We need the porous layer that keeps a negative battery plate apart from its neighbours and, in working batteries, holds the acid. It also acts as the spring that keeps the plates pressed together.

The plate is 112 mm wide, 132 mm high and 0.9 mm thick, with its foot 1.65 mm above the cell's floor. On each face, 0.91 mm is left to the next plate or wall at the foot; at the top it is 0.94 mm to a plate and still 0.91 mm to a wall. The layer should be squeezed by 15 to 30%. The cell is 116.3 mm wide at the plate's foot. A metal strap passes 6.5 mm above the plate's top, and the plate's lug must come out upward.

First sets are assembled dry from what the maker stocks, which excludes glass mat. Every battery has 36 such plates: 7.2 million a year.

One sheet folded under the plate covers both faces and the bottom edge, where two loose sheets would leave the foot bare. The open top lets the lug out.

The dry sets use felt, which folds and squeezes well enough to try the assembly. Working batteries need glass mat of the same size.

The sheet is 1.2 mm thick when free. In gaps of 0.91 to 0.94 mm it is squeezed by 24 to 22%, the middle of the range. The same thickness under the plate, plus half the plate, fills the 1.65 mm down to the floor.

It is 116 mm wide, so it overlaps the plate by 2 mm at each side and still goes into the cell. It stands 5 mm above the plate, to keep stray paste from bridging two plates, and stops 1.5 mm short of the strap. The piece is folded over a blade and trimmed.

The model, in build123d:

```python
"""Separator. Folded under a negative plate; drawn at its free thickness, into the positives and the walls that squeeze it"""

from build123d import *

NEG_T = 0.9
MAT_T = 1.2
MAT_LAP = 2
MAT_OVER = 5
PLATE_W = 112
PLATE_H = 132

with BuildPart() as mat:
    with BuildSketch(Plane.XZ):
        for width, mode in ((NEG_T + 2 * MAT_T, Mode.ADD), (NEG_T, Mode.SUBTRACT)):
            Circle(width / 2, mode=mode)
            Rectangle(width, PLATE_H + MAT_OVER, align=(Align.CENTER, Align.MIN), mode=mode)
    extrude(amount=PLATE_W / 2 + MAT_LAP, both=True)

result = mat.part
```
